- Job: in a hand punch that rounds card corners to R3, this jaw holds the cutting edge and guides the punch.
- Datum: handle rivet (4.8 mm) at 0,0; x toward the hand, y outward; tool open. Closing moves the jaw 3.25 mm inward and 1.5 mm forward, clear of that rivet; it then stops on the opposite jaw at y = 0, near x −7.
- Handle cheeks: 8.5 mm apart.
- Pins: pivot 4.9 mm at (−16.8, 9.8). Sliding pin 3.7 mm at (16.5, 12.8); it enters from the rear, runs back 3.6 mm on closing and stops the opening.
- Punch: 7.97 mm bar along y at x −45.5. Its groove, R3.045, is centred 4.24 mm ahead, with flanks at 110°. Its tip travels from y 6.7 to 13.2.
- Card plate: y 8.5 to 10.4, back to x −36.3; two M2.5 × 4 cap screws from outside at x −39.5, z ±5.2.
- Spring: 10 mm outside, at x −32.5, ending at y 6.3.
- Loads: cut 690 N, pivot 1,300 N, sliding pin 600 N.
- 50,000 a year; no foundry.

The guide must stay true, so it isn't quenched after broaching. I forge the jaw in 42CrMo4 and temper it to 30 HRC before cutting. Only the die's tongue is hardened afterwards, to 52 HRC.

That hardness also suits the tail. The sliding pin's 600 N on 8 mm of slot gives about 1,200 MPa of contact pressure, and 30 HRC bears about 1,300.

The head is 18 mm wide, the shank 8 mm, which leaves 0.25 mm a side between the cheeks. A 1.95 mm slot splits the head into a guide block, 9.95 mm long, and the die. The guide clears the punch by 0.015 mm a side and the die by 0.045, so a leaning punch still misses the edge. The die's opening runs through to the outer face for the chips.

The screw holes are 2.9 mm, to let the plate be set. The tail slot is open at the rear for assembly, and its front end is the opening stop. A heel milled at y 3.25 stops the closing stroke.

The model, in CadQuery:

```python
"""Die jaw."""

from math import cos, radians, sin, sqrt
import cadquery as cq

SCREW_X, SCREW_Y = -16.8, 9.8
SLIDER_X, SLIDER_Y = 16.5, 12.8  # almost as far behind as the screw is in front, which keeps the jaws parallel
STROKE, PLAY = 6.5, 0.1
SCREW_HOLE = 5
SLIDER_HOLE = 3.8
TRACK_Y = SLIDER_Y - PLAY / 2  # spring and cut both load the outer flank of a tail's slot, so its play lies inward
SHANK_W = 8
DRAFT, STOCK, EDGE_R, CORNER_R = 5, 1, 1.5, 2.5
JAW_BACK, TAIL_X = 17.3, 22
HEEL_X, HEEL_Y = -7, STROKE / 2  # the heels of the two jaws meet when the tool is shut
TAIL = [(-13, 5.5), (HEEL_X - 2.5, HEEL_Y - STOCK), (HEEL_X + 3, HEEL_Y - STOCK), (0, 7), (TAIL_X, 8), (TAIL_X, JAW_BACK)]
TAPER_X = (-30.5, -26)  # the head narrows to the shank
SHANK_X, SHANK_R = -27, 1  # a small step where the forging's milled sides begin
HEAD_W = 18
HEAD_X, BLOCK_X = -54, -39.5
BLOCK_Y, STEP_Y, LIP_Y = -1.5, 5.3, 13
GUIDE_T, SLOT_PLAY = 1.9, 0.05  # the card guide fills the slot, so that paper can't pass it
SLOT_X, DIE_Y, SLOT_H = -36, 10.4, GUIDE_T + SLOT_PLAY  # x of the centre of the slot's round root
LUG_X = -24.5
PUNCH_X = -45.5
BORE = 8
CUT_R, RUN_OUT = 3, 10  # corner of an ISO/IEC 7810 ID-1 card, and the angle at which the cut leaves its edges
GUIDE_GAP, CUT_GAP = 0.015, 0.045  # a side: a punch that leans in its guide still clears the die
PUNCH_D, CUT_X = BORE - 2 * GUIDE_GAP, -CUT_R * sqrt(2)  # the card's edges meet on the punch's axis
LEAD_IN = 0.3  # at the mouth of the punch's guide
FIXINGS = [(-39.5, 5.2), (-39.5, -5.2)]  # x and z of two sunk screws that draw the guide onto the die's face
FIX_HOLE, FIX_BORE, FIX_Y = 2.9, 5, DIE_Y + 2  # with room to set the guide true to the die
FIX_END, FIX_POINT = DIE_Y - SLOT_H - 0.3, 0.3 * FIX_HOLE  # the holes run on past the screws' tips
SPRING_X = -32.5
POCKET_D = 10.4
POCKET_DEPTH = 1


def across(y):
    """The plane square to the punch at y."""
    return cq.Plane(origin=(0, y, 0), xDir=(1, 0, 0), normal=(0, 1, 0))


def forging(outline, width):
    """A jaw as it leaves the dies, parted at z = 0: wide in front, with stock on the sides of its shank."""
    wide, narrow = width / 2, SHANK_W / 2 + STOCK
    side = cq.Sketch().polygon([*outline, outline[0]]).vertices().fillet(CORNER_R)
    plan = (
        cq.Sketch()
        .polygon([(-60, 0), (30, 0), (30, narrow), (TAPER_X[1], narrow), (TAPER_X[0], wide), (-60, wide), (-60, 0)])
        .vertices(cq.selectors.BoxSelector((TAPER_X[0] - 1, 1, -1), (TAPER_X[1] + 1, wide + 1, 1)))
        .fillet(2 * EDGE_R)
    )
    forged = (
        cq.Workplane("XY")
        .placeSketch(side)
        .extrude(wide + 0.1, taper=DRAFT)
        .intersect(cq.Workplane("XZ").placeSketch(plan).extrude(30, both=True))
    )
    top = [f for f in forged.faces().vals() if f.normalAt().z > 0.3]
    return (
        forged.edges()
        .filter(lambda e: sum(e.isSame(other) for f in top for other in f.Edges()) == 1)
        .fillet(EDGE_R)
        .mirror("XY", union=True)
    )


def die_forging():
    extra = 1.5 * STOCK  # the draft takes more from the tall faces of the head
    front, inner, rear, step = HEAD_X - extra, BLOCK_Y - extra, BLOCK_X + extra, STEP_Y - extra
    head = [(front, LIP_Y), (front, inner), (rear, inner), (rear, step), (SHANK_X - 1, step), (LUG_X, TAIL[0][1])]
    return forging([*head, *TAIL, (TAPER_X[0], JAW_BACK)], HEAD_W + 2 * STOCK)


def shank_cuts():
    """What is machined from both jaws: the shank's sides, the heel, the pivot hole and the tail's slot."""
    sides = (
        cq.Workplane("XY")
        .box(60, 50, 10, centered=(False, True, False))
        .translate((SHANK_X, 0, SHANK_W / 2))
        .edges("|Y")
        .fillet(SHANK_R)
        .mirror("XY", union=True)
    )
    through = (
        cq.Workplane("XY")
        .moveTo(HEEL_X, HEEL_Y - 5 / 2)
        .rect(10, 5)
        .moveTo(SCREW_X, SCREW_Y)
        .circle(SCREW_HOLE / 2)
        .moveTo(TAIL_X, TRACK_Y)
        .slot2D(2 * (TAIL_X - SLIDER_X) + SLIDER_HOLE, SLIDER_HOLE)  # the sliding pin meets its front end when open
        .extrude(SHANK_W / 2, both=True)
    )
    return sides.union(through)


def punch_section(gap=0):
    """A round bar with a groove for the card's corner, grown by gap. The groove's flanks flare away from the card's edges."""
    radius, flank = CUT_R + CUT_GAP - gap, radians(45 + RUN_OUT)
    apex = CUT_X + radius / sin(flank)
    end_x, end_y = apex - 20 * cos(flank), 20 * sin(flank)
    return (
        cq.Sketch()
        .circle(PUNCH_D / 2 + gap)
        .polygon([(apex, 0), (end_x, end_y), (end_x, -end_y), (apex, 0)], mode="s")
        .vertices(cq.selectors.NearestToPointSelector((apex, 0, 0)))
        .fillet(radius)
    )


jaw = die_forging().cut(shank_cuts())

# the head's faces and the card slot
faces = (
    cq.Sketch()
    .polygon([(HEAD_X, 20), (-60, 20), (-60, -5), (SCREW_X, -5), (SCREW_X, STEP_Y),
              (BLOCK_X, STEP_Y), (BLOCK_X, BLOCK_Y), (HEAD_X, BLOCK_Y), (HEAD_X, 20)])
    .vertices(cq.selectors.NearestToPointSelector((BLOCK_X, STEP_Y, 0)))
    .fillet(SHANK_R)
)
jaw = jaw.cut(cq.Workplane("XY").placeSketch(faces).extrude(HEAD_W, both=True))
jaw = jaw.cut(
    cq.Workplane("XY")
    .center(HEAD_X, DIE_Y - SLOT_H / 2)
    .slot2D(2 * (SLOT_X - HEAD_X) + SLOT_H, SLOT_H)
    .extrude(HEAD_W, both=True)
)
jaw = jaw.intersect(cq.Workplane("XY").box(120, 40, HEAD_W))

for y, gap in ((BLOCK_Y, GUIDE_GAP), (DIE_Y, CUT_GAP)):  # the punch's guide, then the die
    jaw = jaw.cut(cq.Workplane(across(y)).center(PUNCH_X, 0).placeSketch(punch_section(gap)).extrude(20))
mouth = jaw.faces("<Y").val().innerWires()[0]
jaw = jaw.newObject(mouth.Edges()).chamfer(LEAD_IN)

for y, d in ((FIX_END, FIX_HOLE), (FIX_Y, FIX_BORE)):
    jaw = jaw.cut(cq.Workplane(across(y)).pushPoints(FIXINGS).circle(d / 2).extrude(10))
for x, z in FIXINGS:
    point = cq.Solid.makeCone(FIX_HOLE / 2, 0, FIX_POINT, cq.Vector(x, FIX_END, z), cq.Vector(0, -1, 0))
    jaw = jaw.cut(cq.Workplane(obj=point))

jaw = jaw.cut(cq.Workplane(across(STEP_Y)).center(SPRING_X, 0).circle(POCKET_D / 2).extrude(POCKET_DEPTH))

result = jaw
```
